The gun of a toy tank mounts on the turret's front wall, and that wall is your part. It stands between two side walls 41 mm apart. Each has one slot, 10.2 x 3.2 mm, at the wall's mid-height, leaning back 11°. The deck and roof are 34.5 mm apart; the wall must clear both.

The gun's round flange, 25 mm in diameter and 2 mm thick, sits on the middle of the outer face. It has four 2.5 mm holes on a 15 mm circle, of which two opposite ones are used, with 2.3 x 7 screws. The barrel points square to the wall and its tip is 151.5 mm out. Children will push the tip up and down; allow 2 N. Quantity: 20,000 a year, for indoor use.

With the wall itself leaning 11°, a plain flat flange points the gun upwards and no wedge is needed. So this is a flat panel, laser-cut from 3 mm plywood that fits the side slots.

It is 41 mm wide and 33.5 mm high. Leaning, it takes up about 33.5 mm of the 34.5 mm between deck and roof, so it can't hold them apart. One 10 mm tab on each edge traps it between the side walls.

Two 1.8 mm pilots, 15 mm apart, take the flange screws. I put them one above the other because the barrel is pushed up and down. A 2 N push at the tip gives 2 x 151.5 = 303 N mm. The far screw works 20 mm from the flange's opposite rim, so it sees about 15 N. Its hold in 3 mm of plywood needs a pull test.

The part in FreeCAD (millimetres):

```python
"""Turret front, drawn lying flat: x runs along the wall's height, y across its width."""

import FreeCAD as App
import Part
from FreeCAD import Vector

PLY = 3
TAB = 10
TAB_LEAD = 0.8  # chamfer that leads a tab into its slot
PILOT = 1.8
TURRET_Y = 22
TURRET_IN = 2 * TURRET_Y - PLY
WALL_H = 33.5
FLANGE_PCD = 15


def tongue(length, reach):
    """Two tabs back to back, `reach` from tip to tip, with their corners eased."""
    x, y = length / 2, reach / 2
    points = [
        Vector(x, -y + TAB_LEAD, 0),
        Vector(x, y - TAB_LEAD, 0),
        Vector(x - TAB_LEAD, y, 0),
        Vector(-x + TAB_LEAD, y, 0),
        Vector(-x, y - TAB_LEAD, 0),
        Vector(-x, -y + TAB_LEAD, 0),
        Vector(-x + TAB_LEAD, -y, 0),
        Vector(x - TAB_LEAD, -y, 0),
    ]
    outline = Part.makePolygon(points + points[:1])
    return Part.Face(outline).extrude(Vector(0, 0, PLY))


wall = Part.makeBox(WALL_H, TURRET_IN, PLY, Vector(-WALL_H / 2, -TURRET_IN / 2, 0))
wall = wall.fuse(tongue(TAB, TURRET_IN + 2 * PLY)).removeSplitter()
for x in (-FLANGE_PCD / 2, FLANGE_PCD / 2):
    wall = wall.cut(Part.makeCylinder(PILOT / 2, PLY + 2, Vector(x, 0, -1)))

result = wall
Part.show(result)
```
